A toy that drives on walls has two of these wheels, so 200,000 a year. Besides carrying a tyre, each wheel must slide a link to and fro by 4 mm a turn, to move the toy's legs.

Datum: axle axis, with distances outward from the toy's mid-plane.

- Axle: 1.5 mm steel, knurled at its end, which lies at 24 mm.
- Tyre: soft rubber ring from 21 to 25 mm, 16 mm outside and 13.2 mm inside when relaxed, with an inner groove 14.0 mm in diameter and 1 mm wide at mid-width.
- Link: from 17.2 to 18.4 mm, with an upright fork 7.2 mm wide.
- A fixed bearing tube ends at 16.8 mm.
- Leg stems, 5 mm thick, cross 10.75 mm ahead of and behind the axle, 3.5 mm above it.
- Loads: 1.2 N radial, 22 mN m when stalled, and falls.

One moulding does both jobs, so the eccentric adds no piece and can't slip against the wheel. PA6 takes knocks and runs well in the link's fork.

The eccentric is 7 mm in diameter with a 2 mm throw, which gives the 4 mm stroke with 0.2 mm of play in the fork. It begins at 17.2 mm, 0.4 mm clear of the bearing tube. A pocket cores out its thick side.

The rim is 13.5 mm across and 4 mm wide, so the tyre is stretched by 0.3 mm. A bead 0.4 mm high and 1 mm wide fills the tyre's groove and keeps it from walking off sideways. The rim is hollow from outside, with 0.8 mm walls and a 3.6 mm hub in the middle.

A 1.45 mm bore is pressed on the knurl until the axle meets its floor. That sets the wheel's position and leaves the hub's outer end closed.

CAD program (build123d, mm):

```python
"""Wheel. Its inner face lies at z = 0; the eccentric under it is the crank pin of the leg link. The axle stops on the floor of its bore"""

import math
from build123d import *

SKIN = 0.8
DRAFT = 0.6  # degrees, on ribs, bosses and walls
BOSS_D = 3.6
RIM_D = 13.5
BEAD = (0.4, 1)
WHEEL_X = (21, 25)
AXLE_D = 1.5
AXLE_X = (1, 24)
GRIP = 0.05
THROW = 2
ECCENTRIC_D = 7
LINK_X = (17.2, 18.4)


def boss(at, zs, d, mode=Mode.ADD):
    """A drafted round that grows from the first z to the second, where it has the diameter d."""
    length = abs(zs[1] - zs[0])
    with Locations(Plane((*at, zs[0]), x_dir=(1, 0, 0), z_dir=(0, 0, zs[1] - zs[0]))):
        Cone(d / 2 + length * math.tan(math.radians(DRAFT)), d / 2, length, align=(Align.CENTER, Align.CENTER, Align.MIN), mode=mode)


def upright(at, zs, d, mode=Mode.ADD):
    with Locations((*at, sum(zs) / 2)):
        Cylinder(d / 2, abs(zs[1] - zs[0]), mode=mode)


def turned(points, axis, mode=Mode.ADD):
    """Revolves an outline about Axis.X, given as (x, radius), or about Axis.Z, given as (radius, z)."""
    with BuildSketch(Plane.XZ if axis == Axis.Z else Plane.XY) as outline:
        with BuildLine():
            Polyline(*points, close=True)
        make_face()
    revolve(outline.sketch, axis, mode=mode)


def bore(d, zs, lead=0.15, at=(0, 0)):
    """A bore along z, with a lead-in at its mouth, the first z."""
    way = math.copysign(lead, zs[1] - zs[0])
    with BuildPart(mode=Mode.PRIVATE) as hole:
        turned([(0, zs[0]), (d / 2 + lead, zs[0]), (d / 2, zs[0] + way), (d / 2, zs[1]), (0, zs[1])], Axis.Z)
    with Locations(at):
        add(hole.part, mode=Mode.SUBTRACT)


def about(middle, size):
    return middle - size / 2, middle + size / 2


def wheel_hollow():
    width = WHEEL_X[1] - WHEEL_X[0]
    with BuildPart() as part:
        boss((0, 0), (width, SKIN), RIM_D - 2 * SKIN)
        boss((0, 0), (SKIN, width), BOSS_D, Mode.SUBTRACT)
    return part.part


width, inner = WHEEL_X[1] - WHEEL_X[0], LINK_X[0] - WHEEL_X[0]
with BuildPart() as wheel:
    upright((0, 0), (0, width), RIM_D)
    upright((0, 0), about(width / 2, BEAD[1]), RIM_D + 2 * BEAD[0])
    add(wheel_hollow(), mode=Mode.SUBTRACT)
    boss((0, THROW), (0, inner), ECCENTRIC_D)
    chamfer(wheel.edges().filter_by(GeomType.CIRCLE).sort_by(Axis.Z)[0], 0.3)
    boss((0, THROW + 1.1), (inner, 0), 2.8, Mode.SUBTRACT)
    bore(AXLE_D - GRIP, (inner, AXLE_X[1] - WHEEL_X[0]))

result = wheel.part
```
